Please design the roller for a hose pump that must shut tight even when it stands still.

Three of them turn on greased steel pins, 3 mm in diameter, set 12 mm from the rotor's axis. The hose lies against a round race of 20 mm radius. It is silicone, 4 mm bore and 7.2 mm outside. Its double wall may be 0.2 mm thin, the bearings have 0.1 mm of play, and machining scatters by 0.15 mm; some squeeze must be left after all that. Along the pin there are 12 mm between the rotor's disc and its cap.

The rotor makes 230 rpm either way, and a roller bears up to 40 N. Inside the pump it is dry. With three to a pump and 3,000 pumps, we need 9,000 a year.

The double hose wall measures 3.2 mm. Thin hose, play and scatter can take 0.45 mm of the squeeze, so I close the gap to 2.5 mm: 0.7 nominal, 0.25 at worst. The diameter follows: 2 × (20 − 12 − 2.5) = 11 mm.

Flattened, the hose is about 9.5 mm wide. The roller is 11.7 mm long, which covers it and leaves 0.3 mm of end play.

Rolling on the hose, it spins at 230 × 17.5/5.5 = 730 rpm on its pin. Brass runs well on greased steel; the load is 40/(3 × 11.7) = 1.1 MPa at 0.12 m/s. The reamed bore of 3.05 mm keeps the play small.

It is turned from bar, since its diameter sets the squeeze directly. Chamfers of 0.4 mm and tumbling keep sharp edges off the hose.

The part in build123d (millimetres):

```python
"""Pump roller."""

import math
from build123d import *

def tan(degrees):
    return math.tan(math.radians(degrees))


ROLLER_D = 11
ROLLER_BORE = 3.05
ROLLER_L = 11.7  # from disc to cap, so that the flattened hose can't leave the nip


def peg(at, way, d, length, draft=0):
    """A round boss or core pin that narrows along its way by the draft."""
    plane = Plane(origin=at, z_dir=way)
    return Solid.make_cone(d / 2, d / 2 - length * tan(draft), length, plane) if draft else Solid.make_cylinder(d / 2, length, plane)


UP = (0, 0, 1)

with BuildPart() as roller:
    add(peg((0, 0, 0), UP, ROLLER_D, ROLLER_L))
    chamfer(roller.edges().filter_by(GeomType.CIRCLE), 0.4)
    Hole(ROLLER_BORE / 2)

result = roller.part
```
